Three of these, spaced 120° round a coaxial stem and each tilted by 45°, make the circularly polarised aerial of a drone's 1.2 GHz video transmitter. Each is a closed loop through the stem, with one wavelength of wire: its ends are soldered 3 mm from the stem's centre, one on the shield's collar and one on the inner wire's cone, 105° apart in the loop's own plane. It has to hold its shape in an 18 m/s airstream with no other support, and 300 are needed a year.

One wavelength at 1.2 GHz is 250 mm, and that settles the size. Two straight spokes and an arc between them, at the 105° the stem asks for, come to 253 mm with an arc of 68 mm radius. That is within about 1%.

I bend it from 1 mm copper wire, which solders directly to the stem and holds its shape over a 68 mm reach. Copper is soft, so a knock will bend it, but it can be bent back by hand against a template.

The corners between spokes and arc have a 2 mm radius, twice the wire's diameter, which copper takes without cracking. The loop is flat. The tilt comes from how it is soldered, so all three are the same piece.

The part in FreeCAD (millimetres):

```python
"""Antenna lobe. Two spokes and an arc about the origin."""

import math
import FreeCAD as App
import Part
from FreeCAD import Vector

STEM_HUB_R = 3
LOBE_WIRE = 1
LOBE_R = 68
LOBE_ARC = 105
LOBE_CORNER = 2


def sin(angle):
    return math.sin(math.radians(angle))


def cos(angle):
    return math.cos(math.radians(angle))


side = LOBE_R - LOBE_CORNER
spoke, corner = math.sqrt(side**2 - LOBE_CORNER**2), math.degrees(math.asin(LOBE_CORNER / side))
polar = lambda r, a: Vector(r * cos(a), r * sin(a), 0)

# Middle points of the two corner arcs
half = (90 - corner) / 2
mid_1 = polar(side, corner) + polar(LOBE_CORNER, -half)
mid_2 = polar(side, LOBE_ARC - corner) + polar(LOBE_CORNER, LOBE_ARC + half)

path = Part.Wire([
    Part.LineSegment(polar(STEM_HUB_R, 0), polar(spoke, 0)).toShape(),
    Part.Arc(polar(spoke, 0), mid_1, polar(LOBE_R, corner)).toShape(),
    Part.Arc(polar(LOBE_R, corner), polar(LOBE_R, LOBE_ARC / 2), polar(LOBE_R, LOBE_ARC - corner)).toShape(),
    Part.Arc(polar(LOBE_R, LOBE_ARC - corner), mid_2, polar(spoke, LOBE_ARC)).toShape(),
    Part.LineSegment(polar(spoke, LOBE_ARC), polar(STEM_HUB_R, LOBE_ARC)).toShape(),
])
profile = Part.Wire([Part.Circle(Vector(STEM_HUB_R, 0, 0), Vector(1, 0, 0), LOBE_WIRE / 2).toShape()])
lobe = path.makePipeShell([profile], True, False)

result = lobe
Part.show(result)
```
